- Joins a satellite receiver with a built-in compass to the top of a drone's mast. The heading must not shift.
- Datum: the receiver's flat underside, on the mast's axis.
- Receiver: 50 mm across, 30 g, with two M3 threads 6 mm deep, 13 mm either side of the axis. The screws are M3 × 6 with 5.7 mm heads, driven from below.
- A 3 mm lead leaves the receiver downward, 20.5 mm from the axis and square to the line of the screws.
- Mast: upright tube, 10 mm outside, ending 1 mm below the datum. A 2 × 14 mm spring pin crosses it 6 mm below its end, parallel to the line of the screws.
- Shaken at 38 to 85 Hz by the rotors, and at twice that by their blades; rain and spray.
- One per craft, 300 a year.

A compass sits directly on this piece, so it must not be magnetic. Mass up here also lowers the mast's natural frequency. Aluminium 6061-T6 answers both, and the shape is round enough to turn in one chucking.

A 36 mm flange, 2.5 mm thick, carries the receiver. Its edge stays 1 mm inside the lead. The M3 × 6 screws still reach 3.5 mm into the receiver's threads.

Below it a 14 mm stem takes the mast in a 10.1 mm bore, which leaves a thin gap for adhesive over 10 mm of tube. A 2 mm cross hole takes the spring pin, so the heading holds even if the bond lets go; the pin is just as long as the stem is thick.

A short cone joins stem and flange, and ends 1 mm short of the screw heads. The cross hole and the two 3.4 mm screw holes are drilled in one jig, because the angle between them sets the compass's heading.

CAD program (CadQuery, mm):

```python
"""Mast seat. z = 0 is the stem's lower end; the receiver's underside, the datum, is at z = 11."""

import cadquery as cq

CLEAR = {3: 3.4, 4: 4.5, 5: 5.5}
LEAD_IN = 0.5
MAST_D = 10
MAST_STEM_D = 14
MAST_PLAY = 0.1
SEAT_D = 36
SEAT_H = 11
SEAT_T = 2.5
SEAT_GRIP = 10
PUCK_SCREW_Y = 13
MAST_PIN_D = 2
MAST_PIN_IN = 6


def spin(profile):
    """Revolves a profile of (radius, z) about the z axis."""
    return cq.Workplane("XZ").polyline(profile).close().revolve(360, (0, 0, 0), (0, 1, 0))


STEM_R = MAST_STEM_D / 2
MAST_SEAT = ((0, 0), (STEM_R - LEAD_IN, 0), (STEM_R, 1), (STEM_R, SEAT_H - 4), (STEM_R + 2, SEAT_H - SEAT_T), (SEAT_D / 2, SEAT_H - SEAT_T), (SEAT_D / 2, SEAT_H), (0, SEAT_H))
PUCK_SCREWS = ((0, PUCK_SCREW_Y), (0, -PUCK_SCREW_Y))
SEAT_PIN_Z = SEAT_GRIP - MAST_PIN_IN

pin_hole = (
    cq.Workplane("XZ", origin=(0, 0, SEAT_PIN_Z))
    .circle(MAST_PIN_D / 2)
    .extrude(SEAT_D / 2, both=True)
)

result = (
    spin(MAST_SEAT)
    .faces(">Z")
    .workplane(origin=(0, 0, SEAT_H))
    .hole(MAST_D + MAST_PLAY)
    .pushPoints(PUCK_SCREWS)
    .hole(CLEAR[3])
    .cut(pin_hole)
)
```
